Each finger of a prosthetic hand is closed by a nut that slides along the palm and pulls a crank on the finger. Design the link between nut and crank. Datum: the knuckle's axis; x toward the fingertip, z to the back of the hand.

- Crank end: a hardened 3 mm pin at 8 mm radius, swinging from (5.7, -5.7) to (-5.7, -5.7) through its lowest point. The link turns on it.
- Nut end: a 2 mm pin on the line z = -8, travelling from x = -4.1 to -15.4. The pin must stay fixed in the link, because it slides and turns in the nut.
- The nut's fork is 2.7 mm wide.
- The nut slides in a 6.5 mm bore round its line, with the mouth at x = -8.5. The link enters it as the finger shuts.
- The crank end passes under the knuckle in a slot of its post, 4.4 mm wide, with the roof at z = -2.7.
- Pull: up to 710 N held at rest, when a heavy bag hangs on the curled fingers; up to 316 N while moving. No push.
- Little grease, no upkeep.
- Yearly need: 400.

The two pins' end positions fix the spacing: (5.7 + 4.1) mm along and 2.3 mm across make 10 mm between centres.

The link turns on a hardened pin with little grease, so it is phosphor bronze, which runs well on steel without a bush. It is laser-cut from 2.5 mm sheet, 0.2 mm less than the fork, and its eyes are reamed: 3.03 mm to turn on the crank's pin, 1.98 mm to hold the nut's pin tight.

Each eye has 1.3 mm of metal round it, so 710 N gives about 710 / (2 x 1.3 x 2.5) = 109 MPa there. The shank is 3 mm wide and bowed by 1 mm toward the palm. With the finger shut, a straight one would run 0.2 mm into the upper edge of the bore's mouth; the bowed one clears it by 0.3 mm. The eye on the crank's pin, 5.6 mm across, passes the same edge by only 0.1 mm, so its wall can't be made thicker. The bow adds bending: 710 / 7.5 = 95 MPa of pull plus 710 x 1 / 3.75 = 189 MPa make 284 MPa at the middle. That is the weakest place, and asks for hard-rolled sheet.

The model, in FreeCAD:

```python
"""Clevis link. Origin: the axis of the nut's pin, on one flat face; x toward the crank's pin, y to the back of the hand, z through the thickness."""

import math
import FreeCAD as App
import Part
from FreeCAD import Vector

CLEVIS_L = 10
CLEVIS_SAG = 1
LINK_T = 2.5
LINK_W = 3
EYE_WALL = 1.3
PIN_TIGHT = 1.98
PIVOT_RUN = 3.03

CLEVIS_EYES = (PIN_TIGHT, PIVOT_RUN)
length = CLEVIS_L
knee = Vector(CLEVIS_L / 2, -CLEVIS_SAG, 0)
holes = CLEVIS_EYES

# The bent bar: a sharp corner inside the knee, an arc round its outside
start = Vector(0, 0, 0)
end = Vector(length, 0, 0)
slope = math.atan2(CLEVIS_SAG, CLEVIS_L / 2)
side_a = Vector(math.sin(slope), math.cos(slope), 0) * (LINK_W / 2)
side_b = Vector(-math.sin(slope), math.cos(slope), 0) * (LINK_W / 2)
inner = knee + Vector(0, LINK_W / 2 / math.cos(slope), 0)

upper = Part.makePolygon([knee - side_a, start - side_a, start + side_a, inner,
                          end + side_b, end - side_b, knee - side_b])
bend = Part.Arc(knee - side_b, knee - Vector(0, LINK_W / 2, 0), knee - side_a).toShape()
link = Part.Face(Part.Wire(upper.Edges + [bend])).extrude(Vector(0, 0, LINK_T))

eyes = [Part.makeCylinder(round(d) / 2 + EYE_WALL, LINK_T, Vector(x, 0, 0))
        for x, d in zip((0, length), holes)]
link = link.multiFuse(eyes).removeSplitter()

for x, d in zip((0, length), holes):
    link = link.cut(Part.makeCylinder(d / 2, LINK_T + 2, Vector(x, 0, -1)))

result = link
Part.show(result)
```
